This is the body of the inverter's 230 V plug, which a fitter holds while plugging in on a roof. It must be watertight to IP67 at -40 to 65 °C, and pass an 80 N tug from the lead's clamp to the contact insert.

Zero is the seam where the clamp nut stops, positive towards the mouth. The nut is M16 x 1.5 and 20 mm across. Its clamp ring, 11.9 mm inside and 14 mm outside, needs a seat at -6 mm. A rubber seal, 12.4 mm outside and 8.6 mm inside when free, lies from -6 to -1 mm on the 9 mm lead and needs a stop there.

The insert closes the mouth for good. It is of PC V0: a plate 3 mm thick, 16.5 x 31.0 mm in front and 16.3 x 29.9 mm behind, with 6.75 mm corners. Solder cups reach 7.5 mm behind it, within 8 x 16.4 mm. Leave the cores at least 30 mm behind the cups to spread.

One per inverter, 300,000 a year.

The shell joins a round lead to a flat insert, so it flares from 18.5 mm square, with 9 mm corners, to 21 x 35.5 mm. I mould it in PC V0: it surrounds live joints, and the same plastic as the insert's lets the two be welded by ultrasound.

The length of 46 mm leaves 32.5 mm for the cores, between a 3 mm end wall and the cups. The walls are 3.1 mm thick. At the mouth they thin to 2.2 mm and leave a ledge 0.9 mm wide for the weld. Welded 0.75 mm wide, it carries 80 N / (78 x 0.75 mm²) = 1.4 MPa.

The M16 spigot is 6 mm long. Its seat, 12.0 to 12.1 mm across, squeezes the seal by about 20%, and a shoulder stops it at -1 mm.

Six grooves on each broad face, 0.6 mm deep, give fingers a hold. The mould parts along the axis, which frees grooves and thread. One slide forms the hollow, which widens towards the mouth, and another the seal's seat.

CAD program (CadQuery, mm):

```python
"""AC plug shell."""

import cadquery as cq

AC_CABLE = 9
AC_SEAL_SEAT = 1
AC_THREAD = 16
AC_SPIGOT = 6
AC_SEAL = 12
SHELL_L, SHELL_NECK, SHELL_MOUTH, SHELL_R, SHELL_WALL, GRIP_RIBS = 46, (18.5, 18.5), (21, 35.5), 9, 3.1, range(14, 40, 5)
PLATE_T = 3
MOUTH_WALL = 2.2
END_WALL = 3


def turned(profile):
    """A solid of revolution about z, from (diameter, z) corners."""
    return (
        cq.Workplane("XZ")
        .polyline([(d / 2, z) for d, z in profile])
        .close()
        .revolve(360, (0, 0), (0, 1))
    )


def flare(inset, start=0):
    """The AC plug's grip, from its round neck to its flat mouth."""
    neck, mouth = [
        cq.Sketch().rect(thick - 2 * inset, high - 2 * inset).vertices().fillet(SHELL_R - inset)
        for thick, high in (SHELL_NECK, SHELL_MOUTH)
    ]
    body = cq.Workplane("XY").placeSketch(neck, mouth.moved(cq.Location(cq.Vector(0, 0, SHELL_L)))).loft()
    if start:
        above = cq.Workplane("XY", origin=(0, 0, start)).box(
            2 * SHELL_MOUTH[0], 2 * SHELL_MOUTH[1], SHELL_L, centered=(True, True, False)
        )
        body = body.intersect(above)
    return body


part = flare(0)
for z in GRIP_RIBS:
    part = part.cut(cq.Workplane("XY", origin=(0, 0, z)).box(2 * SHELL_MOUTH[0], 8 + z * 0.45, 1.4))
part = (
    part.union(flare(0.6))
    .cut(flare(SHELL_WALL, END_WALL))
    .cut(flare(MOUTH_WALL, SHELL_L - PLATE_T))  # leaves a ledge for the weld
    .union(cq.Workplane("XY").circle(AC_THREAD / 2).extrude(-AC_SPIGOT))
    .cut(turned([(0, -AC_SPIGOT), (AC_SEAL + 0.1, -AC_SPIGOT), (AC_SEAL, -AC_SEAL_SEAT), (AC_CABLE + 0.8, -AC_SEAL_SEAT), (AC_CABLE + 0.8, END_WALL), (0, END_WALL)]))
)

result = part
```
